At one end of a rover's body, the two top rails need a tie that also carries the edges of the deck and the end skin. The rails' inner edges are 283 mm apart, and the rest of the frame is welded. Work from the tie's middle and its upper outer corner. Rivets of 3.2 mm hold both skins at -90, 0 and 90 mm, 14 mm from the corner.

A 14 mm antenna mast passes up through the tie. Its axis is 128 mm to the left of the tie's middle, seen from outside that end, and 12.5 mm in from the end skin's inner face. Clamps elsewhere hold the mast, so at rest it must stand clear here. Two people lift the rover by its ends, which can put 221 N on the middle of this piece. Two a year.

A 25 x 25 x 3 mm angle in 6063-T6 supports the deck with one leg and the end skin with the other. It is sawn to 283 mm and butt-welded between the rails.

Lifted at its middle and taken as hinged at its ends, it sees 221 x 0.283 / 4 = 15.6 N m. The two rivet holes at the middle cut the section modulus from about 465 to 418 mm³. That makes 37 MPa, which the metal still carries beside a weld.

The mast's hole is 15 mm, for 0.5 mm of air all round. It leaves 5 mm of the leg on the open side, and 6 mm to the end of the piece. It is a big hole for this leg, but it lies near the rail, where lifting bends the piece least. It is drilled after welding with the six 3.3 mm rivet holes, so that it lines up with the clamps below.

The model, in CadQuery:

```python
"""Mast cross member, drawn upside down: from the middle of its upper outer corner, x runs toward the mast, y inward from the end skin and z down."""

import cadquery as cq

SHEET = 1.5
BODY_L, BODY_W = 840, 336
ANGLE = 25
ANGLE_T = 3
GAUGE = 14
RIVET_HOLE = 3.3
CROSS_Y = (-90, 0, 90)  # rivets
MAST_X = 406
MAST_Y = -128
MAST_D = 14
FRAME_X, FRAME_Y = BODY_L / 2 - SHEET, BODY_W / 2 - SHEET
CROSS_L = 2 * (FRAME_Y - ANGLE)

rivets = [(x, GAUGE) for x in CROSS_Y]

angle = (
    cq.Workplane("YZ")
    .polyline([(0, 0), (ANGLE, 0), (ANGLE, ANGLE_T), (ANGLE_T, ANGLE_T), (ANGLE_T, ANGLE), (0, ANGLE)])
    .close()
    .extrude(CROSS_L / 2, both=True)
)

flat = (
    cq.Workplane("XY")
    .pushPoints(rivets)
    .circle(RIVET_HOLE / 2)
    .extrude(ANGLE_T)
    .pushPoints([(-MAST_Y, FRAME_X - MAST_X)])
    .circle((MAST_D + 1) / 2)
    .extrude(ANGLE_T)
)
upright = cq.Workplane("XZ").pushPoints(rivets).circle(RIVET_HOLE / 2).extrude(-ANGLE_T)

result = angle.cut(flat).cut(upright)
```
